A hydraulic end stop pushes with 75 kN, horizontally, against an upright seat that hangs from a plate overhead. The seat is 150 mm wide and 25.4 thick and is welded to the plate along its top edge only; the stop's axis lies 146.9 mm below the plate. Two of the parts wanted here back up each seat from behind, 55 mm either side of its middle. An M20 lock nut, 30 mm across flats, sits on the seat's back at the stop's axis and must stay within reach of a spanner. A machine has two such seats, and three machines are built a year, all for indoor halls.

Alone, the seat would bend at its root with 75 kN x 146.9 mm = 11 kN m. Over 16,100 mm³ that is 680 MPa, far past yield for mild steel.

Two ribs of 19.05 mm S235, 80 mm deep at the top, raise the joint section to 6.5 million mm⁴. The highest stress, at the ribs' back edges, falls to 117 MPa.

The moment shrinks downward, so the rib tapers from 80 to 20 mm. It ends 40 mm below the stop's axis, which supports the seat behind the whole nut. The ribs' inner faces are 45 mm from the nut's centre, enough for a spanner.

The shape is flat with straight edges, so plasma cutting finishes it before welding.

The part in CadQuery (millimetres):

```python
"""Hanger rib, drawn lying flat: y points up and is 0 at the plate's underside, x runs back from the seat's back, and z is the thickness."""

import cadquery as cq

T19 = 19.05
T38 = 38.1
AXIS_Z = 2450  # the machine's centre, above the floor; YOKE_Z counts from it
DRUM_Z = (4590, 4975)
YOKE_Z = (1800, 2000)

CROWN_Z = AXIS_Z + YOKE_Z[1] - 45
HANGER_DROP = DRUM_Z[0] - T38 - CROWN_Z

result = (
    cq.Workplane("XY")
    .polyline([(0, 0), (0, -HANGER_DROP - 40), (20, -HANGER_DROP - 40), (80, -30), (80, 0)])
    .close()
    .extrude(T19 / 2, both=True)
)
```
